The housing on a small humanoid's back holds its 71 × 52 mm controller board, with plugs 15 mm high, and a 30 × 20 × 9 mm receiver; it must leave the arms free, whose yokes start at x ±53. From the middle of the shoulder axis (y back, z up), it bolts to a chest face at y 38 with M2 screws at x ±39.5, z −22 and −2, and to the neck at x ±11, z 7; the board has holes at x ±31.5, z ±6, two 5.5 mm cable sleeves go forward at z 15, and a 4.5 mm loom leaves each side at y 58, z 1. A lid closes the rear, a rocker switch (19.2 × 13 mm cut-out) and the XT60 battery plug need downward access, an M3 aerial stands on top, and a clip under the floor at x ±6, y 44 reaches forward and holds up the 122 g battery in front; two a year, indoors, with falls.

The contents set the size, and two a year set the process: an open box of 1 mm 5052-H32, laser cut and folded, 93 × 58.5 mm and 35 mm deep.

- **Width:** 91 mm inside leaves 10 mm beside the board on each side, so the 5.5 mm sleeves can go round its edge.
- **Depth:** 10 mm standoffs, the 1.6 mm board and 15 mm plugs leave about 7 mm before the lid for the sleeves to turn.
- **Front wall:** a 42 × 10.4 mm window passes both sleeves with their plugs. Standoffs for the board are pressed into this wall.
- **Floor:** switch and battery plug open downward, where a fall on back or side doesn't strike them. Clinch nuts hold the battery clip.
- **Sides:** an 18 × 11 mm slot on each lets an arm's loom out with its plug on.

The rear stays fully open, so that the board can be reached by taking off one lid.

Before any cable goes in, the side slots, the floor's plug window and the front window's two ends beside the neck get rubber edging for 1 mm sheet, 0.5 mm thick. Bare laser-cut edges can chafe the cables through, and the battery's leads, which lie ahead of the board's fuse, could short there. The edging leaves 17 × 9.5 mm for the XT60 plug, which is about 16 × 8 mm.

The model, in CadQuery:

```python
"""Backpack."""

import math

import cadquery as cq

T = 1
BEND_R = 1  # one thickness
BO = T + BEND_R  # from a wall's outer face to the start of a bend
CLEAR = 2.2
CLEAR3 = 3.2
CLINCH_D = 3.6
STANDOFF_D, STANDOFFS = 4.2, {"Chest standoff": 10, "Board standoff": 10, "Pelvis standoff": 16, "Arm standoff": 6}  # self-clinching, M2


def grid(xs, ys):
    return [(x, y) for x in xs for y in ys]


def pair(half, middle=0):
    return (middle - half, middle + half)


CHEST_BACK = 37
PACK_SCREWS = grid(pair(39.5), (-22, -2))
NECK_SCREWS = grid(pair(11), [7])
PACK_HALF, PACK_Y, PACK_Z, PACK_DEPTH = 46.5, CHEST_BACK + T, (-30, 28.5), 35  # depth
PACK_BACK = PACK_Y + PACK_DEPTH
PACK_HOLES, PACK_HOLE, PACK_WINDOW = grid(pair(35.2), [20.3]), 8.4, (42, 10.4, 15.1)  # the trunk's and legs' plugs pass the window
PACK_WINDOW_R, PACK_LIGHTS = 2, {(23, 7): grid(pair(13.5), [0.5]), (9, 15): grid(pair(30.5), [-18])}
PACK_SLOT, PACK_SLOTS = (7.5, 4.5), grid(pair(26.7), [12.5])
PACK_LID_SCREWS, LOOM_PASS = grid([PACK_BACK - 5.5], (-22, 20)), (PACK_Y + 20, 1, 18, 11)
BOARD, BOARD_Y = (71, 52, 1.6), PACK_Y + STANDOFFS["Board standoff"]
BOARD_FACE = BOARD_Y + BOARD[2]
BOARD_HOLES = grid(pair(31.5), (-6, 6))
SOCKETS = {"battery": (-24, -11.2), "switch": (31.5, -12.5), "receiver": (6, 6), "gyro": (-6, 0), "lamp": (-6.5, 6)}  # from behind
BATTERY_PASS = (18, 10.5)  # for the XT60 plug, with rubber edging 0.5 thick all round
SWITCH_AT, SWITCH_CUT = (-20, PACK_BACK - 9.5), (19.2, 13)  # in the backpack's floor, where no fall reaches it
ANTENNA_AT = (37, PACK_Y + 20)
CLIP_SCREWS = grid(pair(6), [PACK_Y + 6])


def side(x):
    """Workplane (y, z) of a wall that lies from x to x + T."""
    return cq.Workplane("YZ", origin=(x, 0, 0))


def front(y):
    """Workplane (x, z) of a wall that lies from y to y - T."""
    return cq.Workplane("XZ", origin=(0, y, 0))


def deck(z):
    return cq.Workplane("XY", origin=(0, 0, z))


def window(wall, size, *points, r=0.6):
    """Cutters for windows with rounded corners, one wall thick."""
    corners = cq.selectors.ParallelDirSelector(wall.plane.zDir)
    return wall.pushPoints(points).rect(size[0], size[1]).extrude(T).edges(corners).fillet(r)


def bend(middle, out, length):
    """The bend from the front wall to a wall whose outer face looks along out; middle is halfway along its centre line."""
    first, c = cq.Vector(0, -1, 0), math.sqrt(0.5)
    return (
        cq.Workplane(cq.Plane(middle, first, first.cross(cq.Vector(*out))))
        .moveTo(BEND_R, 0)
        .lineTo(BO, 0)
        .threePointArc((BO * c, BO * c), (0, BO))
        .lineTo(0, BEND_R)
        .threePointArc((BEND_R * c, BEND_R * c), (BEND_R, 0))
        .close()
        .extrude(length / 2, both=True)
    )


(low, high), edge, fold = PACK_Z, PACK_HALF - BO, PACK_Y + BO
middle = (low + high) / 2

face = front(PACK_Y + T)
pack = (
    face.moveTo(0, middle)
    .rect(2 * edge, high - low - 2 * BO)
    .pushPoints(PACK_HOLES)
    .circle(PACK_HOLE / 2)
    .pushPoints(PACK_SCREWS + NECK_SCREWS)
    .circle(CLEAR / 2)
    .pushPoints(BOARD_HOLES)
    .circle(STANDOFF_D / 2)
    .extrude(T)
    .cut(window(face, PACK_WINDOW, (0, PACK_WINDOW[2]), r=PACK_WINDOW_R))
    .cut(window(face, PACK_SLOT, *PACK_SLOTS, r=1))
)
for size, points in PACK_LIGHTS.items():
    pack = pack.cut(window(face, size, *points, r=2))

roof = (
    deck(high - T)
    .moveTo(0, (fold + PACK_BACK) / 2)
    .rect(2 * edge - 1, PACK_BACK - fold)
    .pushPoints([ANTENNA_AT])
    .circle(CLEAR3 / 2)
    .extrude(T)
)
floor = (
    deck(low)
    .moveTo(0, (fold + PACK_BACK) / 2)
    .rect(2 * edge - 1, PACK_BACK - fold)
    .pushPoints(CLIP_SCREWS)
    .circle(CLINCH_D / 2)
    .extrude(T)
    .cut(window(deck(low), SWITCH_CUT, SWITCH_AT, r=0.2))
    .cut(window(deck(low), BATTERY_PASS, (-SOCKETS["battery"][0], BOARD_FACE + BATTERY_PASS[1] / 2 - 1), r=1.5))
)
pack = (
    pack.union(bend((0, fold, high - BO), (0, 0, 1), 2 * edge - 1))
    .union(bend((0, fold, low + BO), (0, 0, -1), 2 * edge - 1))
    .union(roof)
    .union(floor)
)

cheek = (
    side(PACK_HALF - T)
    .polyline([(fold, low + BO + 0.5), (fold + 2, low), (PACK_BACK, low), (PACK_BACK, high), (fold + 2, high), (fold, high - BO - 0.5)])
    .close()
    .extrude(T)
    .edges("|X and >Y")
    .fillet(1)
    .cut(side(PACK_HALF - T).pushPoints(PACK_LID_SCREWS).circle(CLEAR / 2).extrude(T))
    .cut(side(PACK_HALF - T).pushPoints([LOOM_PASS[:2]]).slot2D(LOOM_PASS[2], LOOM_PASS[3], 90).extrude(T))
    .union(bend((edge, fold, middle), (1, 0, 0), high - low - 2 * BO - 1))
)
pack = pack.union(cheek).union(cheek.mirror("YZ"))

result = pack
```
